A moulded ABS knob for fine focusing needs a core that fixes it to a thin steel shaft. Lengths in mm, outward from the face where the core meets a spring washer.

- Shaft: 2.47 in diameter, ending at 12.5. From 4.5 to its end it has a flat, 0.9 from the axis.
- Lock the core to that flat from the side, so that it can be released. The knob has a radial access hole at 8.
- Spring washer: 6.5 outside, 3.1 bore, pressing with 10 N while the knob turns.
- Knob: its boss starts at 2.6, is about 10.6 across and can be bored to suit. The core must never turn or creep in it.
- Torque about 20 N mm; sideways push on the knob 20 N.
- Used by students daily, at 5 to 40 °C.
- Two per microscope, 8,000 a year.

ABS would soon strip a small thread that is tightened against steel, so the set screw gets brass. The insert is turned from C360 bar, which also takes the reamed bore, knurl and cross thread well.

It is 7 mm across with a 2.5 mm bore. The 2.25 mm wall gives an M2 thread 2.25/0.4 = 5.6 turns, 5 of them full, and about 1.8 mm of plastic remains around it in the boss. The thread is tapped straight across at 8 mm, where the screw meets the shaft's flat near its middle.

At 13 mm long, it covers the shaft to its end. That is five shaft diameters of guidance with only 0.03 mm of play, so the knob runs true and a sideways push is spread along the shaft.

The knurl runs from 1 mm to the outer end and bites into the boss. The first millimetre stays smooth. That end face is wider than the 6.5 mm washer, so it carries the washer fully.

The model, in FreeCAD:

```python
"""Knob insert."""

import FreeCAD as App
import Part
from FreeCAD import Vector

FINE_BORE = 2.5
INSERT_D = 7
INSERT_L = 13
FRONT = Vector(0, -1, 0)


def knurl(d, z0, z1, count, depth=0.25):
    r = d / 2
    profile = Part.makePolygon([
        Vector(r - depth, 0, z0),
        Vector(r, -depth, z0),
        Vector(r + depth, 0, z0),
        Vector(r, depth, z0),
        Vector(r - depth, 0, z0),
    ])
    groove = Part.Face(profile).extrude(Vector(0, 0, z1 - z0))
    return [groove.rotated(Vector(0, 0, 0), Vector(0, 0, 1), (i + 0.5) * 360 / count) for i in range(count)]


knob_insert = Part.makeCylinder(INSERT_D / 2, INSERT_L)
bore = Part.makeCylinder(FINE_BORE / 2, INSERT_L + 2, Vector(0, 0, -1))
knob_insert = knob_insert.cut(bore)
knob_insert = knob_insert.cut(knurl(INSERT_D, 1, INSERT_L, 20))

tap_hole = Part.makeCylinder(2 / 2, INSERT_D + 1.5, Vector(0, INSERT_D / 2 + 0.5, 8), FRONT)
knob_insert = knob_insert.cut(tap_hole)

result = knob_insert
Part.show(result)
```
